A support block on a grinding chuck is clamped anywhere along a T-slot. Design the nut beneath it.

Slot, measured down from the rail's top: throat 10 mm wide and 10 mm deep, then a head space 17 mm wide and 8 mm high. The rail is mild steel. The block above has an M8 screw, tightened to 24 N m, which pulls about 15 kN; its tip reaches 16 mm down. A 6 mm pin, fixed in the block 33 mm from the screw and reaching 12 mm down, has to keep nut and block in line, yet let the nut rise freely as the screw is tightened.

The nut slides in from the slot's open end, among swarf and coolant, and must move by hand once the screw is slack. Yearly need: 720.

The nut is 48 mm long to take in the pin, with 7.5 mm beyond each hole's centre. The mild steel lips are the weak side, and that length hardly relieves them: the screw pulls 7.5 mm from one end, so the shoulders bear mostly round it. Counting only the 15 mm centred on the screw, they bear on 75 mm² (2 × 2.5 × 15), which is 200 N/mm² under 15 kN. Mild steel yields at about 235 N/mm², so the lips hold, but with little to spare: 24 N m is not to be exceeded. A stiff nut presses hardest at the end by the screw, at first with up to about 267 N/mm² (2 × 15,000 / (5 × 22.5)), so the lips may bed in slightly there.

The section follows DIN 508: a head 15 × 6 mm and a neck 9.7 mm wide, 12 mm high in all. It has 0.15 mm a side in the throat and 2 mm under the head, so it slides past fine swarf. The neck stops 4 mm below the rail's top, and the block always seats on the rail first.

C45 suits the thread, which is tightened at every change of ring. It runs the full 12 mm, one and a half diameters. The pin's hole is 6.1 mm, a sliding fit, and goes right through so that dirt falls out.

Bar is sawn, milled and drilled from one side, then blackened.

The model, in CadQuery:

```python
"""T-nut. The origin is on the thread's axis, level with the shoulders."""

import cadquery as cq

TNUT_W, TNUT_NECK, TNUT_HEAD_H, TNUT_H = 15, 9.7, 6, 12  # section of the DIN 508 T-nut 10 x M8
TNUT_END = 7.5
CLAMP_X = 35
PIN_X = 68
PIN_HOLE = 6.1

length = PIN_X - CLAMP_X + 2 * TNUT_END
middle = ((PIN_X - CLAMP_X) / 2, 0, 0)
head = cq.Workplane("XY", origin=middle).rect(length, TNUT_W).extrude(-TNUT_HEAD_H)
neck = cq.Workplane("XY", origin=middle).rect(length, TNUT_NECK).extrude(TNUT_H - TNUT_HEAD_H)
thread_hole = cq.Workplane("XY", origin=(0, 0, -TNUT_HEAD_H)).circle(8 / 2).extrude(TNUT_H)
pin_hole = (
    cq.Workplane("XY", origin=(PIN_X - CLAMP_X, 0, -TNUT_HEAD_H))
    .circle(PIN_HOLE / 2)
    .extrude(TNUT_H)
)

result = head.union(neck).cut(thread_hole).cut(pin_hole)
```
